A slender aluminium tower, 2250 mm tall, rides on a carriage that speeds up and brakes sideways. Its back needs bracing.

Datum: the middle of the tower's floor.

- Two upright posts, 20 mm wide, stand 148.5 mm either side of the datum over the full height.
- Outside them, a sheet cover leaves 158 mm to each side.
- When the carriage is driven at its peak, the tower's own mass pushes sideways at the top with about 150 N.
- A drive unit 226 mm wide and 352 mm high stands on the floor and must come out through the back.
- A 20 mm square arm for a cable chain meets the back 128 mm to one side and 149 mm up. A prop on the tower's floor bears the arm 60 mm behind the back, and the chain hangs from it 315 mm behind the back.
- Every kilogram rides on the moving bridge.
- 15 a year.

Sideways force on two posts is best carried by a thin panel in their plane, and most of that panel can be cut away.

- **Material and process:** 3 mm 5052 sheet, laser-cut in one piece. It welds to the aluminium posts.
- **Size:** 300 x 2250 mm, so its edges lie on both posts and inside the cover.
- **Windows:** ten triangles in five bays of 360 mm leave 30 mm rungs and zigzag diagonals about 18 mm wide. The diagonals carry the 150 N as push and pull instead of bending the posts. Corners are rounded by 8 mm.
- **Foot:** an opening 240 mm wide and 420 mm high lets the drive out. A 30 mm strip stays on each side and backs 18 of the chain arm's 20 mm; the chain hangs 255 mm beyond the prop, so the arm tips over it, and the strip must hold the arm's end down with up to 255 / 60 = 4.3 times the chain's load. That pull lies in the sheet's plane, where it is stiff. Here the posts alone take the sideways force.
- **Mass:** about 2 kg, against 5.5 for the full sheet.

The part in build123d (millimetres):

```python
"""Face lattice. Its origin is level with the tower's floor and midway between the posts, but at the back, in the middle of the sheet's thickness."""

from build123d import *

TOWER_L = 2250
LATTICE_T = 3


def outline(points, plane=Plane.XY):
    """A sketch through corners (u, v) or rounded corners (u, v, radius)."""
    if sum(a[0] * b[1] - a[1] * b[0] for a, b in zip(points, [*points[1:], points[0]])) < 0:
        points = points[::-1]
    with BuildSketch(plane) as sketch:
        Polygon(*[p[:2] for p in points], align=None)
        for u, v, radius in [p for p in points if len(p) == 3]:
            fillet(sketch.vertices().sort_by_distance((u, v, 0))[0], radius)
    return sketch.sketch


def block(x, y, z, mode=Mode.ADD):
    """A box between two values on each axis."""
    with Locations((sum(x) / 2, sum(y) / 2, sum(z) / 2)):
        Box(abs(x[1] - x[0]), abs(y[1] - y[0]), abs(z[1] - z[0]), mode=mode)


def lattice(half, inner, rungs):
    """A panel with two triangular windows between each pair of rungs, their diagonals zigzagging."""
    with BuildPart() as panel:
        extrude(outline([(-half, 0), (half, 0), (half, TOWER_L), (-half, TOWER_L)], Plane.XZ), LATTICE_T / 2, both=True)
        for k, (low, high) in enumerate(zip(rungs, rungs[1:])):
            for x, near, far in ((inner * (-1) ** k, low + 15, high - 45), (-inner * (-1) ** k, high - 15, low + 45)):
                extrude(outline([(-x, near, 8), (x, near, 8), (x, far, 8)], Plane.XZ), LATTICE_T, both=True, mode=Mode.SUBTRACT)
    return panel.part


with BuildPart() as panel:  # the tower's back, open at its foot for the Z drive
    add(lattice(150, 110, range(435, TOWER_L, 360)))
    block((-120, 120), (-LATTICE_T, LATTICE_T), (0, 420), Mode.SUBTRACT)

result = panel.part
```
